Design the spindle that a balancer's swing arm turns on. It hangs from a steel head plate; take the face where it supports the first bearing as zero, and count downwards.

- Head plate: underside at −27, 15 thick, with a 24 mm reamed hole and eight M8 threads on a 72 mm circle.
- Bearings: two tapered rollers, 45 bore and 20 wide, with a spacer and shim between them. The stack ends at 122.
- Locknut: M45 x 1.5, 13 wide, under a cap that leaves room down to 138.
- The arm's housing, 90 across, turns with its top face at −2.

The spindle carries 805 N·m of bending, whose direction turns through 300° round it as the arm swings, and about 1 kN of weight. No hose passes through. The bearings are sealed and greased for life. 40 a year.

A bending moment that turns round the spindle is a fatigue load, and a weld at the root would be the first thing to crack. So the spindle is one solid piece of heat-treated 42CrMo4 with its own flange, 90 by 12, held by eight screws. The worst screw sees 4 × 805 / (8 × 0.072) = 5.6 kN plus its share of the weight. A 24 pilot centres it.

The 54 neck leaves 15 between flange and bearing, so the 8 high screw heads stay 5 clear of the turning housing.

The weakest place is the relief under the bearing shoulder, 44 across: 805,000 / 8,363 mm³ = 96 MPa. It has a 1.5 radius, as has the corner under the flange.

The seats are ground 0.02 under 45, so the inner rings slide on and the nut clamps them. Between the seats the shaft is relieved, which leaves less to grind. It ends at 137, inside the cap.

The model, in build123d:

```python
"""Elbow spindle. Solid, and screwed on, so that no weld takes the 805 N m that turn round it: 96 MPa in the relief, 5.7 kN on a screw."""

from math import cos, radians, sin
from build123d import *

CLEAR = {3: 3.4, 4: 4.5, 5: 5.5, 6: 6.6, 8: 9, 10: 11, 12: 13.5, 16: 18}
FINE = 1.5  # pitch of the M45 locknut
SLIDE = 0.04
RING_SLIP = 0.02
SETTING_SHIM = 1  # between spacer and cone: a pack of 0.9 to 1.75, chosen to leave under 0.05 of end play; only the cone comes off to change it
JOINT_BEARING = (45, 75, 20, 20, 15.5)
JOINT_NUT = (45, 64, 13, FINE)
BEARING_SUNK = 2
JOINT_SPACER = 81
SHOULDER_D = 54
RELIEF_R, RELIEF_DEPTH, RELIEF_L, RELIEF_RAMP = 1.5, 0.5, 2, 2  # at a spindle's shoulder and between its seats
SPINDLE_FLANGE, SPINDLE_PILOT, SPINDLE_PCD, SPINDLE_SCREWS = (90, 12), (24, 6), 72, 8  # of the elbow spindle
JOINT_STACK = 2 * JOINT_BEARING[2] + JOINT_SPACER + SETTING_SHIM
CALIPER_H = 44
PACKER_T = 2
LEAF_T = 0.5
LEAVES = 2
ELBOW_DISC_Z = 83
CALIPER_SEAT = CALIPER_H / 2 + PACKER_T + LEAVES * LEAF_T
HEAD_PLATE_Z = ELBOW_DISC_Z + CALIPER_SEAT
ELBOW_NECK = HEAD_PLATE_Z - SPINDLE_FLANGE[1] - ELBOW_DISC_Z + BEARING_SUNK


def polar(radius, angle):
    return radius * cos(radians(angle)), radius * sin(radians(angle))


def circle_of(diameter, count, start=0):
    return [polar(diameter / 2, start + 360 * k / count) for k in range(count)]


SPINDLE_HOLES = circle_of(SPINDLE_PCD, SPINDLE_SCREWS, 180 / SPINDLE_SCREWS)


def half_section(*corners, rounded=()):
    """Half the section of a turned piece, through (diameter, z); a third number chamfers that corner. rounded: (diameter, z, radius)."""
    with BuildSketch(Plane.XZ) as section:
        with BuildLine():
            Polyline([(d / 2, z) for d, z, *_ in corners], close=True)
        make_face()
        for d, z, *size in corners:
            if size:
                chamfer(section.vertices().sort_by_distance((d / 2, z, 0))[0], size[0])
        for d, z, radius in rounded:
            fillet(section.vertices().sort_by_distance((d / 2, z, 0))[0], radius)
    return section.sketch


def spindle_section(nut, stack, width, bore, root, rounded=()):
    """z = 0 is the shoulder for the first bearing; root: the corners up to there."""
    d, _, nut_w, pitch = nut
    seat, waist, run_out, end = d - RING_SLIP, d - 2 * RELIEF_DEPTH, d - 1.5 * pitch, stack + nut_w + 2
    return half_section(*root, (waist, 0), (waist, RELIEF_L), (seat, RELIEF_L + RELIEF_RAMP), (seat, width), (waist, width + RELIEF_RAMP), (waist, stack - width - RELIEF_RAMP),
                        (seat, stack - width), (seat, stack - 1), (run_out, stack - 1), (run_out, stack + 3), (d, stack + 3), (d, end, pitch), (bore, end, 1) if bore else (0, end),
                        rounded=[(waist, 0, RELIEF_R), *rounded])


(flange_d, flange_t), (pilot_d, pilot_l) = SPINDLE_FLANGE, SPINDLE_PILOT
face, pilot = -ELBOW_NECK - flange_t, pilot_d - SLIDE
root = [(0, face - pilot_l), (pilot, face - pilot_l, 1), (pilot, face), (flange_d, face, 0.5), (flange_d, -ELBOW_NECK, 0.5), (SHOULDER_D, -ELBOW_NECK), (SHOULDER_D, 0, 0.5)]
with BuildPart() as shaft:
    revolve(spindle_section(JOINT_NUT, JOINT_STACK, JOINT_BEARING[2], 0, root, [(SHOULDER_D, -ELBOW_NECK, RELIEF_R)]), Axis.Z)
    with Locations(*SPINDLE_HOLES):
        Hole(CLEAR[8] / 2)

result = shaft.part
```
